- Half of the weatherproof housing round a robot's pan and tilt camera drive. Two halves meet over 2 mm foam, squeezed to 1.4 mm.
- Datum: the pan axis, x sideways, heights from the fixed plate below, which the housing must clear as it turns.
- Tilt shaft: 20 mm, 150 mm up, leaving sideways through a 20 x 35 x 7 mm lip seal.
- Side plates: outer faces at x 60, with M4 threads 100 mm up and 12 mm to front and rear.
- Turning base: 135 mm disc, 43 to 51 mm up, wrapped in 6 mm foam that this part squeezes.
- Motor: 56 to 98 mm up, its long edges bevelled 4.5 mm. Its rear corner reaches x 48.4, y 51.5, between 60.5 and 93.5 mm up.
- Camera pods swing outside x 80, and their 58 mm hubs outside x 77. The hubs' M3 button heads, on a 50 mm circle, reach in to x 75.4.
- A 6 mm membrane breather.
- IP55, -20 to 60 °C; 200 a year.

At 200 a year a die would not pay, and a deep shell milled from solid would be mostly chips. I sand-cast it in A356 with 3.5 mm walls and 1.2° of draft. Both halves are the same casting turned round, so one pattern serves.

The casting sits on the side plates, not on the foam. Two bosses reach in to x 60 for the M4 screws, with their heads sunk. Both 4.5 mm screw holes lead into the housing and leave 0.25 mm round their screws, which would miss IP55, so each head is bedded in neutral-cure silicone sealant. It is laid afresh whenever the cover has been off. A 43 mm boss round the shaft carries the seal in a 35 mm bore, with 4 mm of wall. It ends at x 75, 2 mm short of the pod's hub. At 21.5 mm radius it stays inside the hub's screw heads, which start 22.1 mm from the shaft's axis. Fillets of 2.5 mm join the bosses to the wall.

Only what must fit is machined: rim, bosses, seal seat, small holes and a shallow 52 x 16 mm relief inside. The relief keeps 1 mm round the motor's corner, since a sand core can shift. The lower edge clears the fixed plate by 3 mm.

CAD program (CadQuery, mm):

```python
"""Head cover. The +x half; the other is the same piece turned round."""

import math
import cadquery as cq

TILT_H = 150
CAST_WALL = 3.5
CAST_DRAFT = 1.2
CAST_STOCK = 2
CAST_FILLET = 2.5
SKIRT_GAP = 3
SEAM = 1.4
COVER_ROWS = [(0, 76, 76, 2), (50, 76, 76, 2), (72, 75, 75, 2.1), (92, 74, 70, 2.6), (112, 72, 64, 3.4), (135, 72, 63, 4), (175, 72, 62, 4), (211, 72, 61, 4)]
VENT_AT, COVER_SCREWS, COVER_SEAT = (20, -67.6, 95), [(-12, 100), (12, 100)], 65
WORM_CENTRES = 27.4
WORM_H = 26
STEPPER = 42
STEPPER_L = 30
STEPPER_FACE = 21.5
STEPPER_RELIEF, STEPPER_ROOM = (52, 16), 1  # milled inside the cast cover, round the pan motor's rear corner
PAN_FACE_H = 51
CHEEK_X = 49
CHEEK_T = 11
CLEAR = {3: 3.4, 4: 4.5, 5: 5.5, 6: 6.6, 8: 9, 10: 11}


def section(z, a, b, n, mid, slope):
    """The outline at height z: from x = mid out to a, and b to either side. n: 2 an ellipse, 3 full, 6 nearly square. It leans in from mid by slope, the draft."""
    high = a - mid
    lean = min(slope * high, 0.6 * b)
    turns = [k * math.pi / 400 for k in range(401)]
    rise = [abs(math.sin(t)) ** (2 / n) if 0 < k < 400 else 0 for k, t in enumerate(turns)]
    fine = [cq.Vector(mid + high * r, (lean * r - b) * math.copysign(abs(math.cos(t)) ** (2 / n), math.cos(t)), z) for t, r in zip(turns, rise)]
    run = [0]
    for p, q in zip(fine, fine[1:]):
        run.append(run[-1] + (q - p).Length)
    points = [fine[0]]
    for k in range(1, 12):
        s = run[-1] * k / 12
        i = sum(r <= s for r in run) - 1
        points.append(fine[i] + (fine[i + 1] - fine[i]) * ((s - run[i]) / (run[i + 1] - run[i])))
    points.append(fine[-1])
    ways = [cq.Vector(way * high, lean, 0).normalized() * (run[-1] / 12) for way in (1, -1)]
    curve = cq.Edge.makeSpline(points, tangents=ways, parameters=list(range(13)), scale=False)
    return cq.Wire.assembleEdges([curve, cq.Edge.makeLine(points[-1], points[0])])


def even(rows):
    """Rows at even steps, on curves that pass through the given ones and never overshoot them: a loft through uneven sections bulges."""
    steps = [math.hypot(q[0] - p[0], max(abs(v - u) for u, v in zip(p[1:3], q[1:3]))) for p, q in zip(rows, rows[1:])]
    rates = [[(v - u) / h for u, v in zip(p, q)] for p, q, h in zip(rows, rows[1:], steps)]
    slopes = [rates[0], *([2 * p * q / (p + q) if p * q > 0 else 0 for p, q in zip(a, b)] for a, b in zip(rates, rates[1:])), rates[-1]]
    out, count = [], min(max(round(sum(steps) / 15), 20), 40)
    for i in range(count):
        s, k = i * sum(steps) / (count - 1), 0
        while k < len(steps) - 1 and s > steps[k]:
            s, k = s - steps[k], k + 1
        t, h = s / steps[k], steps[k]
        out.append(tuple((1 + 2 * t) * (1 - t) ** 2 * a + t * (1 - t) ** 2 * h * p + t * t * (3 - 2 * t) * b + t * t * (t - 1) * h * q for a, b, p, q in zip(rows[k], rows[k + 1], slopes[k], slopes[k + 1])))
    return out


def laid(rows, wall, edge):
    """Even rows, the last end closed flat with an edge of that radius. With wall: those of the room inside, which runs past the open end."""
    if wall:
        slope = lambda k, i: (rows[min(k + 1, len(rows) - 1)][i] - rows[max(k - 1, 0)][i]) / (rows[min(k + 1, len(rows) - 1)][0] - rows[max(k - 1, 0)][0])
        inside = [(r[0], *(r[i] - wall * math.hypot(1, slope(k, i)) for i in (1, 2)), r[3]) for k, r in enumerate(rows)]
        rows = [(inside[0][0] - 1, *inside[0][1:]), *inside[1:]]
    z, a, b, n = rows[-1]
    top, depth = z - wall, edge - wall
    closing = [
        (top - depth * (1 - math.sqrt(1 - f * f)), a - depth * (1 - f), b - depth * (1 - f), n)
        for f in (1, 0.99, 0.97, 0.93, 0.87, 0.8, 0.7, 0.6, 0.5, 0.4, 0.3, 0.2, 0.12)
    ]
    return even(rows[:-1] + closing)


def body(rows, wall, edge, draft):
    """A smooth solid up through rows (z, a, b, n). With wall: the room inside, which reaches 1 further back, so that a half shell is the one less the other."""
    rows = laid(rows, wall, edge)
    mid = -CAST_STOCK - bool(wall)
    near = [(rows[max(k - 1, 0)], rows[min(k + 1, len(rows) - 1)]) for k in range(len(rows))]
    steep = [min(math.hypot(1, abs(q[2] - p[2]) / (q[0] - p[0])), 4) for p, q in near]
    return cq.Solid.makeLoft([section(*r, mid, math.tan(math.radians(draft)) * s) for r, s in zip(rows, steep)])


def beyond(plane):
    """All that lies on the plane's normal side."""
    return cq.Workplane(plane).rect(500, 500).extrude(500)


TILT_SEAL, TILT_SEAL_X, TILT_HOLE = (20, 35, 7), 68, 26
COVER_MOUTH = (TILT_SEAL_X + TILT_SEAL[2], 0, TILT_H)
COVER_BOSS_X, COVER_SINK = CHEEK_X + CHEEK_T, 8.5
RELIEF_FLOOR = cq.Plane(
    origin=(WORM_CENTRES + STEPPER / 2 + STEPPER_ROOM, STEPPER_FACE + STEPPER_L + STEPPER_ROOM - STEPPER_RELIEF[1] / 2, PAN_FACE_H + WORM_H),
    xDir=(0, 0, 1),
    normal=(-1, 0, 0),
)
VENT_PLACE, VENT_HOLE = cq.Plane(origin=VENT_AT, normal=(0.13, -0.94, 0.31)), 6.2


def cover_form(wall=0):
    """Half of the head's housing. It narrows toward +x, so its pattern leaves the sand toward -x; with wall, the room inside it."""
    slope = math.tan(math.radians(CAST_DRAFT))
    crown = cq.Matrix([[1, 0, 0, 0], [0, 1, 0, 0], [-slope, 0, 1, 0]])
    half = body(COVER_ROWS, wall, 24, CAST_DRAFT).transformGeometry(crown)
    skirt = cq.Plane(origin=(0, 0, SKIRT_GAP - bool(wall)), normal=(-slope, 0, 1))
    return cq.Workplane(obj=half).intersect(beyond(skirt))


def make_cover_casting(stock):
    """stock stands on the bosses' faces."""
    seal_boss = (
        cq.Workplane(cq.Plane(origin=COVER_MOUTH, xDir=(0, 0, -1), normal=(0, -1, 0)))
        .polyline([(0, -10), (21.5, -10), (21.7, -5), (21.5 - 0.04 * stock, stock), (0, stock)])
        .close()
        .revolve(360, (0, 0, 0), (0, 1, 0))
    )
    casting = cover_form().cut(cover_form(CAST_WALL)).union(seal_boss)
    for y, z in COVER_SCREWS:
        boss = cq.Solid.makeCone(7 - 0.04 * stock, 7.46, 11.5 + stock)
        casting = casting.union(cq.Workplane(obj=boss.moved(cq.Location((COVER_BOSS_X - stock, y, z), (0, 90, 0)))))
    # The edges where drafted bosses meet a lofted wall.
    return casting.faces("%CONE").edges("%BSPLINE").fillet(CAST_FILLET)


casting = make_cover_casting(0)
mouth = cq.Workplane("YZ", origin=COVER_MOUTH)
seats = cq.Workplane("YZ", origin=(COVER_SEAT, 0, 0)).pushPoints(COVER_SCREWS)

cover = (
    casting.intersect(beyond(cq.Plane(origin=(SEAM / 2, 0, 0), xDir=(0, 1, 0), normal=(1, 0, 0))))
    .cut(mouth.circle(TILT_SEAL[1] / 2).extrude(-TILT_SEAL[2]))
    .cut(mouth.circle(TILT_HOLE / 2).extrude(-12))
    .cut(seats.circle(COVER_SINK / 2).extrude(12))
    .cut(seats.circle(CLEAR[4] / 2).extrude(-6))  # sealant under the screws' heads shuts these holes
    .cut(cq.Workplane(VENT_PLACE).workplane(offset=2).circle(VENT_HOLE / 2).extrude(-10))
    .cut(cq.Workplane(RELIEF_FLOOR).slot2D(*STEPPER_RELIEF).extrude(CAST_WALL))
)

result = cover
```
